This gear turns a toy car's steering arm (45 fine teeth, 5.9 mm over the tips, 2.2 mm tapping screw) and the position sensor below, 90 degrees each way. Heights are from its lower face: a 9-tooth pinion (module 0.4, 25 degrees, shift +0.45) drives it at 2.89:1 from 7 mm away, up to 3.7 mm; a fixed pedestal, 6.5 mm outside with a 4.06 mm bore, comes up to 2.1 mm; the sensor's 2 mm shaft, 1.4 mm over flats, ends at 3.4 mm; the roof is at 4.9 mm, with a 6.1 mm bearing up to 6 mm and end stops hanging down to 3.75 mm outside 3.4 mm radius, their stopping faces 69.2 degrees to either side of the pinion; and the arm sits between 6.3 and 10.1 mm. It carries 0.2 N m and a 50 N push from above, side walls stand 5.58 mm from the axis, the sensor must follow without play, and 200,000 are made a year.

Wheel, journal, spline and lug are one moulding, so no joint has to carry the 0.2 N m. The pinion pushes on the teeth with about 40 N, hence nylon with 30% glass.

The ratio gives 26 teeth. A shift of −0.45 module keeps the wheel to 10.84 mm, 0.16 mm off the walls. The pedestal comes up inside the wheel, so a groove 2.1 mm deep goes over it. The groove's floor takes the 50 N, the 4 mm hub runs in the bore, and about 1 mm of rim stays under the teeth.

The sensor's shaft slips into a flatted socket. Four small ribs stand 0.08 mm closer than its flats, and are crushed to take up the play.

The stop lug fills three tooth gaps opposite the pinion, which never mesh within 90 degrees. The hub ends 0.3 mm short of the lower face, so its two gate stubs lie sunk. A blind 1.7 mm hole takes the arm's screw.

The part in build123d (millimetres):

```python
"""Output gear."""

from collections import namedtuple
from math import acos, cos, degrees, radians, sin, tan
from build123d import *

DRAFT = 0.5
Gear = namedtuple("Gear", "teeth module pressure_angle shift addendum dedendum backlash")
OUTPUT_WHEEL = Gear(26, 0.4, 25, -0.45, 1, 1.1, 0.08)
PINION_ROOT_ROUND, WHEEL_ROOT_ROUND = 0.2, 0.45
FACE_2 = 1.2
FACE_3 = 2.1
FACE_4 = 3.5
GATES = 3
GATE_D = 0.6
VESTIGE_H = 0.2
GATE_WELL_DEPTH = 0.3
GATE_RING_R, OUTPUT_GATE_R, OUTPUT_GATES = 2.8, 1.35, 2
END_FLOAT = 0.2
FACE_GAP = 2 * END_FLOAT
END_BOSS_TOP = 20.5
WEB_T = 0.6
GEAR_2_Z = END_BOSS_TOP + WEB_T - FACE_2
GEAR_3_Z = GEAR_2_Z + FACE_2 + FACE_GAP
OUTPUT_Z = GEAR_3_Z + FACE_3 + FACE_GAP
HIGH_CEILING = 28.9
SHUT_OFF = 2
LEAD_IN = 0.15
SPLINE_D, SPLINE_ROOT, SPLINE_TEETH, SPLINE_LAND = 5.9, 5.5, 45, 0.08
SPLINE_Z, SPLINE_TOP, SPLINE_CHAMFER = 30.3, 34.1, 0.3
JOURNAL_D = 6
ARM_PILOT = 1.7
ARM_PILOT_DEPTH = 5.5
COLLAR_D = 6.6
OUTPUT_FLOAT = 0.15
SOCKET_PLAY, KEY_CRUSH, KEY_RIB_R, KEY_RIB_L, KEY_RIB_PITCH = 0.1, 0.08, 0.2, 1.4, 0.9
HUB_D = 4
RIM_D = 7.2
GROOVE_DEPTH = 2.1
GROOVE_R = 0.2
LUG_R = 5.4
LUG_ANGLE = 3 * 360 / OUTPUT_WHEEL.teeth
POT_SHAFT_D, POT_FLATS, POT_KEY_L = 2, 1.4, 3.4
UP = (Align.CENTER, Align.CENTER, Align.MIN)
DOWN = (Align.CENTER, Align.CENTER, Align.MAX)


def level(z):
    return Plane.XY.offset(z)


def polar(r, angle):
    return r * cos(radians(angle)), r * sin(radians(angle))


def lean(height, angle=DRAFT):
    return height * tan(radians(angle))


def tip_radius(gear):
    return gear.module * (gear.teeth / 2 + gear.addendum + gear.shift)


def gear_outline(gear, z, mate):
    """Involute teeth with round roots. Toward its mate, at that angle, a pinion has a tooth and a wheel a gap."""
    pitch_r, alpha, step = gear.module * gear.teeth / 2, radians(gear.pressure_angle), 360 / gear.teeth
    base_r, tip_r, root_r = pitch_r * cos(alpha), tip_radius(gear), pitch_r - gear.module * (gear.dedendum - gear.shift)
    root_round, first = (WHEEL_ROOT_ROUND, mate + step / 2) if gear.shift < 0 else (PINION_ROOT_ROUND, mate)
    foot_r = root_r + root_round * gear.module
    start_r = max(base_r, foot_r)
    thinned = (2 * gear.shift * tan(alpha) - gear.backlash) / gear.teeth

    def half_tooth(r):
        roll = acos(min(base_r / r, 1))
        return step / 4 + degrees(thinned + tan(alpha) - alpha - tan(roll) + roll)

    flank = (start_r, (start_r + tip_r) / 2, tip_r)
    with BuildSketch(level(z)) as outline:
        with BuildLine():
            for k in range(gear.teeth):
                mid, foot = first + k * step, half_tooth(start_r)
                for side in (-1, 1):
                    ThreePointArc(*[polar(r, mid + side * half_tooth(r)) for r in flank])
                    if start_r > foot_r:
                        Line(polar(foot_r, mid + side * foot), polar(start_r, mid + side * foot))
                ThreePointArc(*[polar(tip_r, mid + side * half_tooth(tip_r)) for side in (-1, 0, 1)])
                ThreePointArc(polar(foot_r, mid + foot), polar(root_r, mid + step / 2), polar(foot_r, mid + step - foot))
        make_face()
    return outline.sketch


def sector(inner_r, outer_r, start, end, plane):
    with BuildSketch(plane) as outline:
        with BuildLine():
            for r in (inner_r, outer_r):
                ThreePointArc(polar(r, start), polar(r, (start + end) / 2), polar(r, end))
            for angle in (start, end):
                Line(polar(inner_r, angle), polar(outer_r, angle))
        make_face()
    return outline.sketch


def bore_section(d, start, end, mouths=(True, True), lead_in=LEAD_IN, x=0.0):
    """Half section of a hole from height start to end, with a lead-in at the mouths named; it is revolved about its axis."""
    r, way = d / 2, lead_in if end > start else -lead_in
    first = [(r + lead_in, start), (r, start + way)] if mouths[0] else [(r, start)]
    last = [(r, end - way), (r + lead_in, end)] if mouths[1] else [(r, end)]
    with BuildSketch(Plane.XZ) as section:
        with BuildLine():
            Polyline(*[(x + u, z) for u, z in [(0, start), *first, *last, (0, end)]], close=True)
        make_face()
    return section.sketch


def gate_places(r=GATE_RING_R, count=GATES):
    """Places of gates on a ring, at the height of the hub's sunk end. This gear has two."""
    return [(*polar(r, 180 + 360 * k / count), GATE_WELL_DEPTH) for k in range(count)]


def pot_key_outline(z, play=0.0):
    with BuildSketch(level(z)) as key:
        Circle((POT_SHAFT_D + play) / 2)
        Rectangle(POT_FLATS + play, 2 * POT_SHAFT_D, mode=Mode.INTERSECT)
    return key.sketch


collar_top, spline_z, top = HIGH_CEILING - OUTPUT_FLOAT - OUTPUT_Z, SPLINE_Z - OUTPUT_Z, SPLINE_TOP - OUTPUT_Z
with BuildPart() as gear:
    # Spline and journal
    with BuildSketch(level(spline_z)):
        step = 180 / SPLINE_TEETH
        Polygon(*[polar(d / 2, k * step + side * degrees(SPLINE_LAND / d))
                  for k, d in enumerate((SPLINE_D, SPLINE_ROOT) * SPLINE_TEETH) for side in (-1, 1)], align=None)
    extrude(amount=top - spline_z)
    with BuildSketch(Plane.XZ):
        edge = SPLINE_D / 2
        Polygon((edge - SPLINE_CHAMFER, top), (edge + SPLINE_CHAMFER, top - 2 * SPLINE_CHAMFER), (edge + SPLINE_CHAMFER, top), align=None)
    revolve(axis=Axis.Z, mode=Mode.SUBTRACT)
    Cylinder(JOURNAL_D / 2, spline_z, align=UP)

    # Wheel, collar and stop lug; the lug fills three gaps that never come into mesh
    extrude(gear_outline(OUTPUT_WHEEL, 0, 180), FACE_4)
    Cylinder(COLLAR_D / 2, collar_top, align=UP)
    extrude(sector(JOURNAL_D / 2, LUG_R, -LUG_ANGLE / 2, LUG_ANGLE / 2, level(0)), collar_top, dir=(0, 0, 1))

    # The groove goes over the pedestal. The hub inside it ends short, so that its two gates lie sunk
    with BuildSketch(Plane.XZ) as groove:
        hub_r, hub_z = HUB_D / 2, GATE_WELL_DEPTH
        Polygon((0, 0), (RIM_D / 2, 0), (RIM_D / 2 - lean(GROOVE_DEPTH, SHUT_OFF), GROOVE_DEPTH), (hub_r, GROOVE_DEPTH),
                (hub_r, hub_z + LEAD_IN), (hub_r - LEAD_IN, hub_z), (0, hub_z), align=None)
        fillet(groove.vertices().group_by(Axis.Y)[-1], GROOVE_R)
    revolve(axis=Axis.Z, mode=Mode.SUBTRACT)

    # The socket slips over the potentiometer's shaft; four crush ribs take up its play with a push of about 25 N
    floor = POT_KEY_L + END_FLOAT
    extrude(pot_key_outline(0, SOCKET_PLAY), floor, mode=Mode.SUBTRACT)
    chamfer(gear.faces().filter_by(Plane.XY).group_by(Axis.Z)[1][0].inner_wires()[0].edges(), LEAD_IN)
    with Locations((0, 0, floor)):
        with GridLocations(POT_FLATS - KEY_CRUSH + 2 * KEY_RIB_R, KEY_RIB_PITCH, 2, 2):
            Cylinder(KEY_RIB_R, KEY_RIB_L, align=DOWN)
    with Locations(*gate_places(OUTPUT_GATE_R, OUTPUT_GATES)):
        Cylinder(GATE_D / 2, VESTIGE_H, align=DOWN)
    revolve(bore_section(ARM_PILOT, top, top - ARM_PILOT_DEPTH, (True, False)), Axis.Z, mode=Mode.SUBTRACT)

result = gear.part
```
